M4 button screws hold a hinge to a nylon strut, and the nylon would creep under their heads. I need something to carry each screw's clamp force, 80 a year. Datum is the outer face of the 1.5 mm metal strip buried in the strut; the strip has a 6 mm hole at each screw. The screw head, 7.6 mm across, must seat 3.5 mm out from that face. Screws are tightened to 1.5 N m, about 1,900 N, and stand 9 mm apart. The part is bonded into the nylon with 0.2 mm of epoxy, and must also keep the nylon from lifting off the strip.

Straight on the nylon, 1,900 N under a 7.6 mm head with a 4.5 mm hole is 64 MPa, more than printed nylon stands. A metal sleeve takes the force past it to the strip.

It is turned from 7075-T6, 3.5 mm long, with a 4.3 mm bore and a 7.4 mm body. The body has to overlap the strip's 6 mm hole. Inside its 0.15 mm chamfer it bears on a ring from 6 to 7.1 mm: 1,900 / 11.3 = 170 MPa, which 7075 carries.

A flange 0.5 mm thick keeps the nylon down. It is 8.8 mm across, because the next sleeve is only 9 mm away.

The model, in build123d:

```python
"""Strut sleeve. The screw's head seats on z = 0; the strip's outer face, the brief's datum, lies at z = -3.5."""

from build123d import *

SLEEVE_D, SLEEVE_BORE, SLEEVE_FLANGE_D, SLEEVE_FLANGE_T, SLEEVE_CHAMFER = 7.4, 4.3, 8.8, 0.5, 0.15
STRUT_SLEEVE_L = 3.5
length = STRUT_SLEEVE_L

bore, body, flange = SLEEVE_BORE / 2, SLEEVE_D / 2, SLEEVE_FLANGE_D / 2
with BuildPart() as turned:
    with BuildSketch(Plane.XZ):
        Polygon((bore, 0), (bore, -length), (body - SLEEVE_CHAMFER, -length), (body, SLEEVE_CHAMFER - length), (body, -SLEEVE_FLANGE_T), (flange, -SLEEVE_FLANGE_T), (flange, 0), align=None)
    revolve(axis=Axis.Z)

result = turned.part
```
